A box-shaped vacuum oven has a shell of only 4.76 mm stainless plate. Three hoops round it, 165 mm apart, must hold its flat sides at full vacuum and 350 °C. Each hoop consists of two like pieces, put on from above and below; 360 pieces a year.
- Datum: the vessel's centre.
- Shell outside: 629.5 mm wide, 609.5 mm high, corner radius 14.8 mm.
- Load: 0.101 N/mm² over 165 mm of shell for each hoop, or 16.7 N per mm of its length.
- Feet are welded to the rear faces of two hoops, near their lower corners, between 318 and 364 mm from the centre.
- The vessel, about 200 kg, is lifted by shackles at the hoops' upper corners.
- Insulation surrounds it all: stay within 380 mm of the centre sideways, upward and downward.

The hoop works as a stiff frame, bent most at its corners: about 16.7 × 620² / 12 = 535,000 N·mm. The rib is 9.53 mm thick and stands 60.2 mm proud of the shell, so by itself it sees 535,000 / 5,764 = 93 N/mm². That is below the hot yield of 304, about 110, and the shell welded to it helps. A rib 40 mm deep would see 210. The depth also gives the feet a full face to be welded to.

Each half is a U. The two meet at mid-height of the sides, where bending is about half that at the corners, so the welds between them lie in the easier place. The inner corners follow the shell's radius of 14.8 mm; the outer ones have 20 mm.

A 16 mm hole in each corner, 24 mm from both edges, takes a shackle. The lower halves have the holes too, as all six pieces are alike. They are laser cut from plate and need no bending. 304 matches the shell, so both grow together.

CAD program (CadQuery, mm):

```python
"""Vessel rib. Half of a hoop; the holes take the lifting shackles."""

import cadquery as cq

BOTH = (-1, 1)
VESSEL_W = 620
VESSEL_H = 600
VESSEL_Z = 1100
VESSEL_R = 10
SHELL_T = 4.76
RIB_T = 9.53
RIB_W = 65
SHELL_X = VESSEL_W / 2 + SHELL_T
SHELL_Z1 = VESSEL_Z + VESSEL_H / 2 + SHELL_T

a, b, r = VESSEL_W / 2 + RIB_W, VESSEL_H / 2 + RIB_W, VESSEL_R + SHELL_T

opening = (
    cq.Workplane("XY")
    .box(2 * SHELL_X, RIB_T, SHELL_Z1 - VESSEL_Z, centered=(True, True, False))
    .edges("|Y and >Z")
    .fillet(r)
)
holes = (
    cq.Workplane("XZ")
    .pushPoints([(s * (a - 24), b - 24) for s in BOTH])
    .circle(16 / 2)
    .extrude(RIB_T, both=True)
)
rib = (
    cq.Workplane("XY")
    .box(2 * a, RIB_T, b, centered=(True, True, False))
    .edges("|Y and >Z")
    .fillet(20)
    .cut(opening)
    .cut(holes)
)

result = rib
```
